A hydraulic motor hangs on its machine by this part, which also closes the motor's front end and holds its shaft seals. From the joint with the motor body, the body offers a 47.2 mm bore with a thrust bearing 7 mm inside, and four M8 threads on a 64 mm circle; the machine has an SAE A face with an 82.55 mm pilot bore for a 3 mm pilot, and two 1/2 inch bolts 106.4 mm apart. A 28 mm shaft journal passes through with a 28 x 38 x 6 seal, a 1.5 mm backup ring, a 0.5 mm shim and a 28 x 34 x 4 dust seal. It carries 208 N·m at worst, 10.5 kN of oil force outward and 3 kN sideways on the shaft 42.5 mm beyond the joint, stands in dust and mud, and is needed 5,000 times a year.

The outline is a diamond round a 95 mm circle, cut off at 131 mm, so iron lies only where the two bolts pull. I sand-cast it in ductile iron, 15 mm thick, with 2° of draft from the mounting face, then turn, drill and paint it.

The spigot, 47.17 mm across and 7 mm long, centres the flange in the body. It carries an O-ring groove and backs the thrust bearing. The seal, backup ring and shim go in from this side, against a shoulder with a 28.5 mm throat, so oil pressure seats them. The dust seal has its own pocket outside.

The four screws lie within the pilot. Their heads sink into 10 mm counterbores, clear of the machine, and 8 mm of iron stays under them. A half-round relief at the pilot's foot lets a sharp-edged bracket lie flat.

The part in CadQuery (millimetres):

```python
"""Flange."""

from math import acos, cos, degrees, radians, sin
import cadquery as cq

EDGE = 0.5
BOLT_HOLE = 8.5
RING_GROOVE_W = 2.7
RING_GROOVE_H = 1.5
DRAFT = 1
MOUTH_D = 47.2
FLANGE_T, FLANGE_D, FLANGE_L = 15, 95, 131
EAR_ANGLE, EAR_R = 30, 7
MOUNT_SPACING, MOUNT_HOLE = 106.4, 13.5  # SAE J744 A, two-bolt, with a motor's holes for 1/2 inch bolts
PILOT_D, PILOT_H, RELIEF_W = 82.55, 3, 3  # SAE J744 A, short pilot
SCREW_CIRCLE, SCREWS, SCREW_SEAT_D = 64, 4, 13.5
DUST_D = 34
SCREW_SEAT_H = 10
SCREW_SINK = 9.3
SPIGOT_D, SPIGOT_L = MOUTH_D - 0.03, 7
SPIGOT_GROOVE_D, SPIGOT_GROOVE_Z = MOUTH_D - 2 * RING_GROOVE_H, -4
SEAL_D, SEAL_W, BACKUP_T, SHIM_T = 38, 6, 1.5, 0.5
SEAL_DEPTH = SEAL_W + BACKUP_T + SHIM_T + 0.3
THROAT_D, DUST_W = 28.5, 4
PILOT_TOP = FLANGE_T + PILOT_H


def polar(radius, angle):
    return radius * cos(radians(angle)), radius * sin(radians(angle))


def turned(*points):
    """Revolves an outline of (radius, z) about z."""
    return cq.Workplane("XZ").polyline(points).close().revolve(360, (0, 0, 0), (0, 1, 0))


def flange_outline():
    """A diamond round the middle circle, its points cut off by a larger one."""
    middle, end = FLANGE_D / 2, FLANGE_L / 2
    slope = 90 - EAR_ANGLE
    x, y = polar(middle, slope)
    # the ear's rounding touches the straight side and the end circle
    ear_angle = slope - degrees(acos((middle - EAR_R) / (end - EAR_R)))
    cx, cy = polar(end - EAR_R, ear_angle)
    dx, dy = polar(EAR_R, slope)
    ear_x, ear_y = cx + dx, cy + dy
    tip_x, tip_y = polar(end, ear_angle)

    outline = cq.Workplane("XY", origin=(0, 0, FLANGE_T)).moveTo(x, -y)
    for side in (1, -1):
        outline = (
            outline.lineTo(side * ear_x, -side * ear_y)
            .tangentArcPoint((side * tip_x, -side * tip_y), relative=False)
            .threePointArc((side * end, 0), (side * tip_x, side * tip_y))
            .tangentArcPoint((side * ear_x, side * ear_y), relative=False)
            .lineTo(side * x, side * y)
            .threePointArc((0, side * middle), (-side * x, side * y))
        )
    return outline.close()


def flange_body():
    """The cast plate, drafted from its mounting face."""
    return flange_outline().extrude(-FLANGE_T, taper=2 * DRAFT).faces("<Z").edges().fillet(1.5)


relief = (
    cq.Workplane("XZ")
    .moveTo((PILOT_D + RELIEF_W) / 2, FLANGE_T)
    .circle(RELIEF_W / 2)
    .revolve(360, (0, 0, 0), (0, 1, 0))
)
pilot = cq.Workplane("XY", origin=(0, 0, FLANGE_T)).circle(PILOT_D / 2).extrude(PILOT_H).faces(">Z").edges().chamfer(1)
spigot = cq.Workplane("XY").circle(SPIGOT_D / 2).extrude(-SPIGOT_L).faces("<Z").edges().chamfer(EDGE)
ring_groove = (
    cq.Workplane("XY", origin=(0, 0, SPIGOT_GROOVE_Z))
    .circle(MOUTH_D / 2)
    .circle(SPIGOT_GROOVE_D / 2)
    .extrude(RING_GROOVE_W / 2, both=True)
)

seal, dust, throat, back = SEAL_D / 2, DUST_D / 2, THROAT_D / 2, SEAL_DEPTH - SPIGOT_L
bore = turned((0, -SPIGOT_L), (seal + 0.3, -SPIGOT_L), (seal, 0.8 - SPIGOT_L), (seal, back), (throat, back), (throat, PILOT_TOP - DUST_W),
              (dust, PILOT_TOP - DUST_W), (dust, PILOT_TOP - 0.3), (dust + 0.3, PILOT_TOP), (0, PILOT_TOP))

flange = flange_body().cut(relief).union(pilot).union(spigot).cut(ring_groove).cut(bore)
flange = (
    flange.faces(">Z")
    .workplane(origin=(0, 0, PILOT_TOP))
    .polarArray(SCREW_CIRCLE / 2, 0, 360, SCREWS)
    .cboreHole(BOLT_HOLE, SCREW_SEAT_D, SCREW_SEAT_H)
)
flange = (
    flange.edges("%CIRCLE")
    .filter(lambda e: abs(2 * e.radius() - BOLT_HOLE) < 1e-3 and e.Center().z > 1)
    .chamfer((SCREW_SINK - BOLT_HOLE) / 2)
)
flange = (
    flange.faces(">Z")
    .workplane(origin=(0, 0, PILOT_TOP))
    .rarray(MOUNT_SPACING, 1, 2, 1)
    .hole(MOUNT_HOLE)
)

result = flange
```
